This is the moving member of a telescopic arm that carries a motor-driven crank over a hospital bed; it slides 250 mm inside a square tube of 46 mm bore, on guides in a 3 mm gap. Distances run back from its front end, where a 12 mm steel plug is welded flush into the bore and a bracket is bolted to the plug: a cable chain's foot has screws at 21 and 37 mm on top, an actuator's 10 mm pin crosses at 418 mm and pushes with 1,500 N, and the rear guides, each on two 6 mm pegs 18 mm apart, sit at 638 mm on all four sides. The actuator's 32 mm round body runs inside it. Fully out, the front guides bear at 328 mm, where bending reaches 350 N m. Yearly need: 120.

The outer bore and the gap fix the outside at 40 mm square, and the actuator needs more than 32 mm inside. A 2 mm wall leaves 36 mm.

Steel tube of this size has a section modulus of about 3,470 mm³, so 350 N m gives 101 MPa against 235 MPa yield. Cold-drawn precision tube is straight and has no weld bead inside to foul the actuator.

The tube is sawn to 658 mm, which leaves 20 mm behind the rear guides' centre. Each of the four walls gets two 6 mm holes for the pegs, where the bending has almost run out.

The cross hole is reamed to 9.97 mm, so that it grips the 10 mm pin. The pin bears on 40 mm² of wall, 38 MPa at full push. Two 2.8 mm holes on top take tapping screws for the chain's foot.

The model, in build123d:

```python
"""Inner boom, along x with z up; its front end lies at x = 598."""

import math
from build123d import *

BOOM_RANGE = (-60, 190)
INNER_TUBE = 40
TUBE_WALL = 2
TUBE_R = 4
INNER_S = (-60, 598)
REAR_PAD_S = -40
PEG_D = 6
PEG_Y = 9
ACTUATOR_S = -235
ACTUATOR_RET = 355
ROD_PIN_SEAT = 9.97
ROD_PIN_S = ACTUATOR_S + ACTUATOR_RET - BOOM_RANGE[0]
CHAIN_FOOT_S = (561, 577)


def tan(angle):
    return math.tan(math.radians(angle))


def drill(at, way, d, depth, point=False):
    """Cuts a hole from a place along a direction; point leaves the drill's cone under it."""
    plane = Plane(origin=at, z_dir=way)
    add(Solid.make_cylinder(d / 2, depth, plane), mode=Mode.SUBTRACT)
    if point:
        add(Solid.make_cone(d / 2, 0, d / 2 / tan(59), plane.offset(depth)), mode=Mode.SUBTRACT)


def tube(size, ends):
    """Square tube along x."""
    with BuildPart() as piece:
        with BuildSketch(Plane.YZ.offset(ends[0])):
            RectangleRounded(size, size, TUBE_R)
            RectangleRounded(size - 2 * TUBE_WALL, size - 2 * TUBE_WALL, TUBE_R - TUBE_WALL, mode=Mode.SUBTRACT)
        extrude(amount=ends[1] - ends[0])
    return piece.part


ROUND_TUBE = [(1, 0), (0, 1), (-1, 0), (0, -1)]  # the four walls of a square tube
PEGS = (PEG_Y, -PEG_Y)


def peg_holes(size, s, side_pegs=PEGS):
    for y, n in ROUND_TUBE:
        for k in side_pegs if y else PEGS:
            drill((s, y * size / 2 + k * n, n * size / 2 + k * y), (0, -y, -n), PEG_D, TUBE_WALL)


with BuildPart() as boom:
    add(tube(INNER_TUBE, INNER_S))
    peg_holes(INNER_TUBE, REAR_PAD_S)
    drill((ROD_PIN_S, -INNER_TUBE / 2, 0), (0, 1, 0), ROD_PIN_SEAT, INNER_TUBE)
    for s in CHAIN_FOOT_S:
        drill((s, 0, INNER_TUBE / 2), (0, 0, -1), 2.8, TUBE_WALL)  # for tapping screws

result = boom.part
```
